A robot's turning upper half stands on a fixed pedestal, and this part joins the pedestal to the output of the waist reducer. Taking the pedestal's top face and the waist axis as datum, the pedestal offers a 100 H7 bore and twelve M6 threads on a 130 mm circle, all through its 15 mm top wall; the reducer's 105 mm output face lies 10 mm above, with six M10 threads, 18 deep, on 66 mm, an O-ring of 40 mm bore, and an open grease room inside it that must be closed and drained from below. The reducer's case, 124 mm across, turns 4 mm above that output face, a stop pin's rubber sleeve begins 75 mm from the axis, and the joint carries 412 N m of torque and up to 10 kN sideways, in 300 robots a year.

Two bolt circles, two centrings and a grease seal all share one axis, so this is a turned piece, in steel C45. A 100 mm spigot, 8 long, enters the pedestal, and a 105 mm recess, 3 deep, takes the output.

The middle stays solid, 18 mm thick, because its floor closes the grease room against the O-ring. One central M10 × 1 hole takes the drain plug.

The M10 screws come from below and reach 12 mm into the reducer. The M6 screws come from above. Their heads would meet the turning case, so they are sunk 6.5 mm, below the rim.

At 412 N m the M6 circle carries 412 / 0.065 = 6.3 kN. Twelve screws at about 9 kN each hold some 16 kN by friction, and the spigot backs them up sideways. An outside diameter of 148 mm leaves 1 mm to the stop pin's sleeve. The ring is blackened.

CAD program (CadQuery, mm):

```python
"""Waist ring."""

import cadquery as cq

CLEAR = {3: 3.4, 4: 4.5, 5: 5.5, 6: 6.6, 8: 9, 10: 11}
SINK = {3: 6, 4: 8, 5: 10, 6: 11, 8: 15}  # counterbores
LEAD = 0.5  # lead-in chamfer of seats and spigots
FIT = 0.04  # a spigot under its bored H7 seat
RV_OUT = 105
RV_OUTPUT = {"size": 10, "pcd": 66, "count": 6, "start": 0}
RV_SPIGOT = 3  # depth of the recess that takes the output
RING_OD, RING_T, RING_SPIGOT, RING_DEEP = 148, 10, 100, 8
RING_BOLTS = {"size": 6, "pcd": 130, "count": 12, "start": 15}
RING_SINK = 6.5
DRAIN = 10


def spigot(diameter):
    """The radius that goes into a seat."""
    return (diameter - FIT) / 2


def waist_ring_section():
    r, s, p, top = RING_OD / 2, spigot(RING_SPIGOT), RV_OUT / 2, RING_T + RV_SPIGOT
    return [
        (0, -RING_DEEP),
        (s - LEAD, -RING_DEEP),
        (s, LEAD - RING_DEEP),
        (s, 0),
        (r - LEAD, 0),
        (r, LEAD),
        (r, top - 1.5),
        (r - 1.5, top),
        (p + LEAD, top),
        (p, top - LEAD),
        (p, RING_T),
        (0, RING_T),
    ]


def make_waist_ring():
    top = cq.Workplane("XY", origin=(0, 0, RING_T + RV_SPIGOT))
    return (
        cq.Workplane("XZ")
        .polyline(waist_ring_section())
        .close()
        .revolve(360, (0, 0, 0), (0, 1, 0))
        .copyWorkplane(top)
        .polarArray(RING_BOLTS["pcd"] / 2, RING_BOLTS["start"], 360, RING_BOLTS["count"])
        .cboreHole(CLEAR[RING_BOLTS["size"]], SINK[RING_BOLTS["size"]], RING_SINK)
        .copyWorkplane(top)
        .polarArray(RV_OUTPUT["pcd"] / 2, RV_OUTPUT["start"], 360, RV_OUTPUT["count"])
        .hole(CLEAR[RV_OUTPUT["size"]])
        .copyWorkplane(top)
        .pushPoints([(0, 0)])
        .hole(DRAIN)
    )


result = make_waist_ring()
```
